A floor robot's charging socket and main switch sit in a well in its top, under the folded carrying handle. This part closes the well against wet hands. Datum: centre of the well's arc, on the groove floor round it; mm.

- Well: the part of a radius 16 circle that lies inside a radius 63.5 circle centred at (0, 63.5); 5 deep, sides leaning in by 1°.
- The switch lever stands 1.9 above the well's floor, anywhere in x 2.5 to 10.5, y 4.5 to 7.5.
- Folded handle: leaves a channel 6 wide and 3.5 high along a radius 57.5 about (0, 63.5), blocked by ribs at the middle and 36° either side.
- A Ø2.6 hole through the 1.8 thick groove floor at (−29.6, 14.2) is free for use.
- It opens with a fingernail and must not get lost.
- 100,000 a year.

The cover has to seal, bend and stay attached, so I mould it in one piece from soft TPE.

The plug is a hollow cap, 0.2 mm larger than the well all round, so it seals and holds by its own squeeze. A 0.5 mm chamfer leads it in. Its top is 1.3 mm thick, which leaves 1.8 mm above the switch lever.

A pull tab 5 mm wide runs along the handle's channel. It stands 2 mm above the groove floor, room for a nail, and its top at 3.3 mm stays under the channel's 3.5 mm roof. It ends short of the rib at 36°.

On the other side a tether, 4 × 0.8 mm, is thin enough to act as the hinge. Its stud passes through the Ø2.6 hole and holds by a Ø3.6 barb below, tapered so that it pushes through by hand.

The model, in CadQuery:

```python
"""Port cover. A soft cap, squeezed into the well over socket and switch. The folded handle hides its pull tab and its tether.

The origin is the robot's centre line at floor level, z up; the brief's datum lies at (0, -88, 54.5)."""

import math
import cadquery as cq

DRAFT = 1
HEIGHT = 60
BOW_R, BOW_Y, BOW_W = 57.5, -24.5, 12
HANDLE_T, HANDLE_PROUD = 6, 0.5
GROOVE_Z = HEIGHT + HANDLE_PROUD - HANDLE_T
RECESS_Y = BOW_Y - BOW_R - BOW_W / 2
WELL_R = 16
WELL_Z = 49.5
COVER_T, COVER_SQUEEZE = 1.3, 0.2
TAB_W, TAB_GAP, TAB_ANGLE = 5, 2, 20  # the cover's pull tab: the room for a nail under it, and its end in degrees along the bow
STRAP_W, STRAP_T, STRAP_ANGLE = 4, 0.8, -31  # the cover's tether
ANCHOR_D, ANCHOR_BARB, GROOVE_FLOOR = 2.6, 0.5, 1.8  # the tether's stud, pushed through the groove's floor


def polar(r, angle):
    return r * math.cos(math.radians(angle)), r * math.sin(math.radians(angle))


def level(z):
    return cq.Workplane("XY", origin=(0, 0, z))


def well_outline(workplane, grow=0):
    """The well's circle, cut off by the bow's outer edge."""
    well_r, bow_r = WELL_R + grow, BOW_R + BOW_W / 2 + grow
    span = BOW_Y - RECESS_Y
    y = BOW_Y - (bow_r**2 - well_r**2 + span**2) / (2 * span)
    x = math.sqrt(well_r**2 - (y - RECESS_Y) ** 2)
    return (
        workplane.moveTo(-x, y)
        .threePointArc((0, BOW_Y - bow_r), (x, y))
        .threePointArc((0, RECESS_Y + well_r), (-x, y))
        .close()
    )


def on_bow(angle, r=BOW_R):
    """The point on the bow's centre line, or at radius r, so many degrees from its middle toward +x."""
    x, y = polar(r, angle - 90)
    return x, y + BOW_Y


def cover_arm(width, angle, z, thickness):
    """A strip along the groove from the cover's rim, with a round end at that angle."""
    inner, outer = BOW_R - width / 2, BOW_R + width / 2
    strip = (
        level(z)
        .moveTo(*on_bow(0, inner))
        .threePointArc(on_bow(angle / 2, inner), on_bow(angle, inner))
        .tangentArcPoint(on_bow(angle, outer), relative=False)
        .threePointArc(on_bow(angle / 2, outer), on_bow(0, outer))
        .close()
        .extrude(thickness)
    )
    return strip.cut(well_outline(level(z), COVER_SQUEEZE - 2).extrude(thickness))


tab_z, under = GROOVE_Z + TAB_GAP, GROOVE_Z - GROOVE_FLOOR - 0.1

# The cap narrows downward, its cavity upward
downward = cq.Workplane(cq.Plane((0, 0, GROOVE_Z), (-1, 0, 0), (0, 0, -1)))
cover = (
    well_outline(downward, COVER_SQUEEZE)
    .extrude(GROOVE_Z - WELL_Z, taper=DRAFT)
    .faces("<Z")
    .edges()
    .chamfer(0.5)  # lead-in
)
cover = cover.cut(well_outline(level(WELL_Z), -1.1).extrude(GROOVE_Z - COVER_T - WELL_Z, taper=DRAFT))

# Pull tab
riser = cover_arm(TAB_W, TAB_ANGLE, GROOVE_Z, TAB_GAP).intersect(
    well_outline(level(GROOVE_Z)).extrude(TAB_GAP)
)
tab = cover_arm(TAB_W, TAB_ANGLE, tab_z, COVER_T)
cover = cover.union(riser).union(tab)

# Tether, with its barbed stud
strap = cover_arm(STRAP_W, STRAP_ANGLE, GROOVE_Z, STRAP_T)
stud = (
    cq.Workplane("XZ", origin=(*on_bow(STRAP_ANGLE), 0))
    .polyline(
        [
            (0, under - 2.5),
            (ANCHOR_D / 3, under - 2.5),
            (ANCHOR_D / 2 + ANCHOR_BARB, under),
            (ANCHOR_D / 2, under),
            (ANCHOR_D / 2, GROOVE_Z),
            (ANCHOR_D / 2 + 1.2, GROOVE_Z),
            (ANCHOR_D / 2 + 1, GROOVE_Z + STRAP_T + 0.4),
            (0, GROOVE_Z + STRAP_T + 0.4),
        ]
    )
    .close()
    .revolve(360, (0, 0), (0, 1))
)
cover = cover.union(strap).union(stud)

result = cover
```
